- Job: hood over three servo motors that stand out of a robot's elbow housing.
- Datum: the forearm's axis, on the housing's flat sealing face. The face is 200 mm wide and runs from 72 mm behind the axis to 91 mm in front. Its opening reaches 82 mm to each side, 61 mm back and 81 mm forward. Four M6 threads in the face lie 91 mm to each side, two of them 32 mm behind the axis and two 46 mm in front.
- The motors reach 76 mm to each side, 56 mm back and 76 mm forward. They stand 84 mm high, their sockets 92 mm. Plugs and cable bends need 30 mm more.
- At the worst moment the robot's lower arm comes up behind the hood. Its flat face is then 71 mm behind the axis at 70 mm height, and 55 mm at 142 mm.
- A rating plate, 98 mm wide, 76 mm high and 0.8 mm thick, goes on the front. Its four M3 holes are 88 × 66 mm apart.
- Purge air inside, at 0.06 bar at most; overspray outside. 300 a year.

The hood is a deep closed shell, so it is sand-cast in A356 with 6 mm walls and sides that draw from the mould. At 142 mm high it leaves 136 mm inside, 44 mm above the sockets.

An upright back would meet the lower arm. The back therefore leans in, by about 19 mm at 133 mm height. The lean is reckoned from 60 mm height, which leaves about 3 mm to the arm at the worst moment and 2 mm to the motors. Reckoned from 70 mm, it would leave only about 1 mm to the arm. That is too little: a sand-cast back may stand about 1.5 mm out, and would then strike the arm. The front keeps its depth up to 94 mm, past the motors, then slopes back where only cables need room.

Purge air presses on the whole inside of the hood, and lifts it with at most 0.006 × 188 × 151 = 170 N. Four M6 screws hold it, two on each side, on 8 mm of metal. Scallops in the side walls let the heads and the key in from above.

The rating plate gets a pad that stands 4 mm proud. Wall and pad together are about 10 mm thick, so the four M3 threads end blind and leak no air.

CAD program (CadQuery, mm):

```python
"""Top cover. The z axis is the forearm's axis; the housing's sealing face lies at z = -20, and the hood stands up from it toward -z. The front is +y."""

import math
import cadquery as cq


def both_sides(*points):
    """Points of the right half, then their mirror images in reverse: an outline or a pattern, symmetric in x."""
    return [*points, *((-p[0], *p[1:]) for p in reversed(points) if p[0])]


SPOT_DEPTH = 2  # of the spot faces in the covers' cast skin
HOUSING_TOP = -20
HOUSING_HALF = 100
HOUSING_FRONT = 92
HOUSING_BACK = -72
TOP_COVER_HEIGHT, TOP_COVER_SHOULDER, TOP_COVER_BROW, TOP_COVER_WALL = 142, 94, 58, 6
TOP_COVER_LEAN = (60, 0.2)  # height, slope: sections above that height have their back moved in by the slope times the rest, for the lower arm; the loft runs straight between sections
TOP_COVER_PAD = (53, 84, 4)  # half width, height, how far it stands out
RATING_SEAT = cq.Plane(
    origin=(0, HOUSING_FRONT - 1 + TOP_COVER_PAD[2], HOUSING_TOP),
    xDir=(0, 2, TOP_COVER_PAD[1]),
    normal=(0, TOP_COVER_PAD[1], -2),
)
RATING_THREAD, RATING_CORE = 3, 2.5  # diameters
RATING_THREAD_DEPTH, RATING_DRILL_DEPTH = 5.2, 6.2
TOP_COVER_SCREWS = both_sides((91, -32), (91, 46))
SCREW_SEAT = -28
SCREW_CLEARANCE, SCREW_SPOT = 6.6, 11.5  # diameters


def outline(z, corners, grow=0.0):
    """A wire at height z through counterclockwise corners (x, y) or (x, y, radius), grown all round."""
    points = [cq.Vector(*c[:2]) for c in corners]
    ends = []
    for k, point in enumerate(points):
        into = (point - points[k - 1]).normalized()
        away = (points[(k + 1) % len(points)] - point).normalized()
        turn = into.getAngle(away)
        outward = (into + away).normalized().cross(cq.Vector(0, 0, 1))
        point = point + outward * (grow / math.cos(turn / 2))
        radius = max(corners[k][2] + grow, 2) if corners[k][2:] else 0
        run, sag = radius * math.tan(turn / 2), radius * (1 / math.cos(turn / 2) - 1)
        ends.append((point - into * run, point - outward * sag, point + away * run))
    wire = cq.Workplane("XY", origin=(0, 0, z)).moveTo(ends[-1][2].x, ends[-1][2].y)
    for start, middle, end in ends:
        wire = wire.lineTo(start.x, start.y)
        if (end - start).Length > 1e-6:
            wire = wire.threePointArc((middle.x, middle.y), (end.x, end.y))
    return wire.close().val()


def top_cover_body(wall=0):
    """The wrist motors' hood; with a wall, the room inside it."""
    foot = HOUSING_TOP
    top, shoulder = foot - TOP_COVER_HEIGHT + wall, foot - TOP_COVER_SHOULDER + wall / 2

    def plan(z, front, inset):
        lean = max(foot - z - TOP_COVER_LEAN[0], 0) * TOP_COVER_LEAN[1]
        corners = both_sides(
            (HOUSING_HALF, HOUSING_BACK + lean, 20 - 0.7 * lean),
            (HOUSING_HALF, min(70, front - 14), 18),
            (78, front, 18),
        )
        return outline(z, corners, -inset - wall)

    front, brow = HOUSING_FRONT - 1, TOP_COVER_BROW
    sections = [
        plan(foot, front, 0),
        plan(shoulder, front, 2.5),
        plan(shoulder - 14, brow + 16, 3),
        plan(top + 9, brow + 8, 4),
        plan(top + 3, brow + 7, 6.5),
        plan(top, brow + 6, 12 - wall / 2),
    ]
    body = cq.Workplane(obj=cq.Solid.makeLoft(sections, True))
    if not wall:
        half, height, proud = TOP_COVER_PAD
        pad = [
            outline(foot - z, both_sides((half + 6 - inset, 84), (half - inset, front + proud - inset, 3)))
            for z, inset in ((0, 0), (height, 2), (height + 4, 7))
        ]
        body = body.union(cq.Workplane(obj=cq.Solid.makeLoft(pad, True)))
    low = foot if wall else SCREW_SEAT - SPOT_DEPTH
    for x, y in TOP_COVER_SCREWS:
        recess = cq.Solid.makeCone(
            12 + wall,
            15 + wall,
            low - (top - 1),
            pnt=cq.Vector(x + math.copysign(6, x), y, low),
            dir=cq.Vector(0, 0, -1),
        )
        body = body.cut(cq.Workplane(obj=recess))
    return body


screw_plane = cq.Plane(origin=(0, 0, SCREW_SEAT - SPOT_DEPTH), xDir=(-1, 0, 0), normal=(0, 0, -1))
piece = (
    top_cover_body()
    .cut(top_cover_body(TOP_COVER_WALL))
    .copyWorkplane(cq.Workplane(screw_plane))
    .pushPoints(TOP_COVER_SCREWS)
    .cboreHole(SCREW_CLEARANCE, SCREW_SPOT, SPOT_DEPTH, depth=HOUSING_TOP - SCREW_SEAT + SPOT_DEPTH)
)

# tapped holes for the rating plate
r, core = RATING_THREAD / 2, RATING_CORE / 2
tapped_hole = (
    cq.Workplane("XZ")
    .polyline([
        (0, 0),
        (r, 0),
        (r, -RATING_THREAD_DEPTH),
        (core, -RATING_THREAD_DEPTH),
        (core, -RATING_DRILL_DEPTH),
        (0, -RATING_DRILL_DEPTH - core * math.tan(math.radians(20))),
    ])
    .close()
    .revolve(360, (0, 0), (0, 1))
    .val()
)
rating_holes = (
    cq.Workplane(RATING_SEAT)
    .center(-TOP_COVER_PAD[1] / 2, 0)
    .rarray(66, 88, 2, 2)
    .eachpoint(lambda place: tapped_hole.moved(place), True)
)

result = piece.cut(rating_holes)
```
